This is the foremost cross frame of a drone's pod, ten a year, welded into an aluminium structure. Heights are from the ground, widths from the centreline. Two keels, 40 x 120 mm and rising aft at 11 degrees, pass through at ±260 with their centres at 587. Upright 40 mm posts stand against its rear face at ±260, and the wing's centre box, ±500 wide, rests above with its underside at 1800. Four floor rails, 40 mm square with tops at 870, end on the rear face at ±200 and ±478. In a hard landing each inner rail pulls up with 750 N. The skin's inner face is supplied as a contour; it steps in by 2.95 mm below 767 and above 1780. Hands must reach the glazing from behind, above the floor.

A flat frame with a contoured rim suits one laser cut, and 6061-T6 welds to the keels and posts. The sheet is 2 mm thick. The rim follows the skin contour, steps included, with 0.15 mm left between them. The ring's inner edge lies 55 mm in from the pod's outer lines.

The top is cut straight at 1800 to butt against the centre box, with a 50 mm strip under it. Below that, one large opening from 870 to 1750 gives the reach to the glazing.

A cross member 80 mm deep, from 790 to 870, backs the full height of the rail ends. The inner rails meet it only 60 mm from the keel's centre: 750 N x 60 mm on 80 x 2 mm is 21 MPa, low enough for metal softened by welding.

Round each keel a strip 90 mm wide is left. Its slot is 40.3 x 123 mm, because the sloping keel measures 122.6 mm upright.

The model, in CadQuery:

```python
"""Frame A, the foremost of five that this code can draw; k = 0 picks it.

It lies flat: x runs to port from the centreline, y up from the ground, z forward from the rear face.
The pod's lines, from which its contour is taken, have y aft and z up.
"""

import math
import cadquery as cq

X, Y, Z = cq.Vector(1, 0, 0), cq.Vector(0, 1, 0), cq.Vector(0, 0, 1)
SIDES = {"port": 1, "starboard": -1}


class Tube:
    def __init__(self, w, h, wall, r):
        self.w, self.h, self.wall, self.r = w, h, wall, r


POD = [(-1895, 785, 800, 825, 230, 300, 230),
       (-1895, 675, 780, 955, 465, 615, 455),
       (-1800, 540, 790, 1135, 585, 755, 590),
       (-1615, 485, 900, 1410, 600, 830, 595),
       (-1370, 480, 970, 1650, 620, 825, 575),
       (-1190, 478, 1065, 1890, 612, 820, 580),
       (-1050, 490, 1085, 1925, 610, 820, 585),
       (-750, 525, 1115, 1925, 590, 810, 580),
       (-300, 590, 1160, 1922, 560, 783, 555),
       (300, 695, 1240, 1917, 505, 730, 510),
       (900, 820, 1345, 1910, 420, 630, 450),
       (1400, 1010, 1445, 1850, 330, 475, 345),
       (1700, 1330, 1540, 1720, 240, 320, 240),
       (1700, 1520, 1540, 1560, 105, 140, 105)]
QUARTER = [(0, 0, 1), (0.45, 0, 1), (0.83, 0, 0.985), (1, 0, 0.885), (1, 0.53, 0.655), (1, 0.92, 0.32)]
ROUND = 4 * len(QUARTER)
OUTER = (0, 2.8)
INNER = (2.95, 5.75)
SKIN_BOND = INNER[0] - OUTER[1]
CHIN_Z = 755
SPAR_Y = -1000
BEAM_Y = 870
SPAR_Z = 1855
FRONT_BOX = Tube(90, 110, 4.8, 9)
BOX_BOTTOM = SPAR_Z - FRONT_BOX.h / 2
KEEL, RAIL = Tube(40, 120, 3, 4), Tube(40, 40, 1.5, 3)
KEEL_X = 260
KEEL_START = (-1049, 582)
KEEL_SLOPE = 11
FRAME_T, FRAME_BAND, KEEL_COLLAR, LONGERON_Z = 2, 55, 20, 1832  # the collar closes a frame over the keel
KEEL_RELIEF, KEEL_WELD = 6, 40  # the third frame is welded only to the middle of the keels' webs, so that their flanges keep their temper
FLOOR_Z = 870
FLOOR_RAIL_X = (200, 478)
DECK_TOP = 1000
FRAMES = [(SPAR_Y - RAIL.w / 2 - FRAME_T, CHIN_Z + 12, 1780, FLOOR_Z, 1750),
          (-640, CHIN_Z + 12, 1745, FLOOR_Z, LONGERON_Z + 5),
          (110, 745, 1745, DECK_TOP, LONGERON_Z + 5),
          (BEAM_Y + RAIL.w / 2, 1040, 1745, DECK_TOP, 1750),
          (1130, 1180, 1680, 1050, 1820)]
INLET_Z = 955
INLET_D = 32


def blend(rows, u):
    weights = ((1 - u) ** 3, 3 * u**3 - 6 * u * u + 4, -3 * u**3 + 3 * u * u + 3 * u + 1, u**3)
    return [sum(w * v for w, v in zip(weights, column)) / 6 for column in zip(*rows)]


def pod_section(t):
    rows = [[2 * a - b for a, b in zip(POD[0], POD[1])], *POD, [2 * a - b for a, b in zip(POD[-1], POD[-2])]]
    k = max(0, min(int(t), len(rows) - 4))
    y, belly, waist, roof, low, wide, high = blend(rows[k:k + 4], t - k)
    lower, upper = ([(half * a + (wide - half) * b, waist + (z - waist) * c) for a, b, c in QUARTER] for half, z in ((low, belly), (high, roof)))
    side = [*lower, (wide, waist), *upper[::-1]]
    return [(x, y, z) for x, z in side] + [(-x, y, z) for x, z in side[-2:0:-1]]


def pod_lines(u, t):
    """The skin at u round the section (0 the keel line, then up the port side) and t rows from the nose."""
    k, section = math.floor(u), pod_section(t)
    return cq.Vector(*blend([section[(k + i) % ROUND] for i in (-1, 0, 1, 2)], u - k))


def pod_point(u, t, h=0.001):
    """A point of the skin and its inward normal."""
    return pod_lines(u, t), (pod_lines(u + h, t) - pod_lines(u - h, t)).cross(pod_lines(u, t + h) - pod_lines(u, t - h)).normalized()


def pod_find(first, second, u, t, h=0.001):
    """(u, t) where the skin meets two planes, each (normal, distance), near the given place."""
    for _ in range(25):
        p = pod_lines(u, t)
        du, dt = (pod_lines(u + h, t) - p) / h, (pod_lines(u, t + h) - p) / h
        (a, b, e), (c, d, f) = ((n.dot(du), n.dot(dt), far - n.dot(p)) for n, far in (first, second))
        if abs(e) + abs(f) < 1e-6:
            break
        step = ((e * d - b * f) / (a * d - b * c), (a * f - e * c) / (a * d - b * c))
        u, t = (v + s / max(1, 2 * math.hypot(*step)) for v, s in zip((u, t), step))
    return u, t


def girth(y, u0, u1, depth, thickness=0):
    """Ends and middles of arcs in (x, z) round the pod at y, from u0 to u1, for a plate that stays `depth` under the lines."""
    t, count, points = pod_find((Y, y), (X, 0), 0, 8)[1], math.ceil(3 * abs(u1 - u0)), []
    for k in range(2 * count + 1):
        p, n = pod_point(u0 + (u1 - u0) * k / (2 * count), t)
        inward = (depth + abs(n.y) * thickness / 2) / (n.x**2 + n.z**2)
        points.append((p.x + n.x * inward, p.z + n.z * inward))
    return points


def girth_at(y, z):
    return pod_find((Y, y), (Z, z), 6, 8)[0]


def chained(*runs):
    """A closed outline of runs of arcs, with straight lines between them."""
    outline = cq.Workplane("XY").moveTo(*runs[0][0])
    for i, run in enumerate(runs):
        if i > 0:
            outline = outline.lineTo(*run[0])
        for middle, end in zip(run[1::2], run[2::2]):
            outline = outline.threePointArc(middle, end)
    return outline.close()


def block(points, w, h):
    return cq.Workplane("XY").pushPoints(points).rect(w, h).extrude(FRAME_T)


def rounded(points, w, h, r):
    return block(points, w, h).edges("|Z").fillet(r)


KEEL_WAY = cq.Vector(0, math.cos(math.radians(KEEL_SLOPE)), math.sin(math.radians(KEEL_SLOPE)))


def keel_z(y, above=0):
    return KEEL_START[1] + ((y - KEEL_START[0]) * KEEL_WAY.z + above) / KEEL_WAY.y


def both(xs):
    return [s * x for s in SIDES.values() for x in xs]


k = 0

front, low, high, deck, top = FRAMES[k]
y = front + FRAME_T / 2
a, b = girth_at(y, low), girth_at(y, high)
spans = ((-a, a, INNER), (a, b, OUTER), (b, ROUND - b, INNER), (ROUND - b, ROUND - a, OUTER))
frame = chained(*(girth(y, u0, u1, layer[1] + SKIN_BOND, FRAME_T) for u0, u1, layer in spans)).extrude(FRAME_T)

cutouts = chained(girth(y, 0.3, ROUND - 0.3, FRAME_BAND)).extrude(FRAME_T)
cutouts = cutouts.intersect(block([(0, 0)], 2000, 2 * top))
for level in {deck, FLOOR_Z}:
    cutouts = cutouts.cut(block([(0, level - 40)], 2000, 80))
cutouts = cutouts.cut(block([(-KEEL_X, 0), (KEEL_X, 0)], 90, 2 * max(deck, keel_z(y, KEEL.h / 2 + KEEL_COLLAR))))
for hole in cutouts.solids().vals():
    if hole.Volume() > 2500 * FRAME_T:
        frame = frame.cut(cq.Workplane(obj=hole))

frame = frame.cut(rounded([(-KEEL_X, keel_z(y)), (KEEL_X, keel_z(y))], KEEL.w + 0.3, KEEL.h + 3, 2))
if k in (0, 3):  # these stand under the centre boxes
    frame = frame.intersect(block([(0, 0)], 2000, 2 * BOX_BOTTOM))
if k in (1, 2):  # the longerons lie in notches
    frame = frame.cut(rounded([(-KEEL_X, LONGERON_Z), (KEEL_X, LONGERON_Z)], RAIL.w + 0.2, RAIL.h, RAIL.r))
if k == 2:
    frame = frame.cut(cq.Workplane("XY").center(0, INLET_Z).circle(INLET_D / 2 + 0.25).extrude(FRAME_T))
    relief = (KEEL.h - KEEL_WELD) / 2 + KEEL_RELIEF
    corners = [(x, keel_z(y) + s * (KEEL_WELD + relief) / 2) for x in both([KEEL_X]) for s in (-1, 1)]
    frame = frame.cut(rounded(corners, KEEL.w + 2 * KEEL_RELIEF, relief, KEEL.r))
if k == 1:  # the floor rails pass
    frame = frame.cut(rounded([(x, FLOOR_Z) for x in both(FLOOR_RAIL_X)], RAIL.w + 0.3, 2 * RAIL.h, 2))

result = frame
```
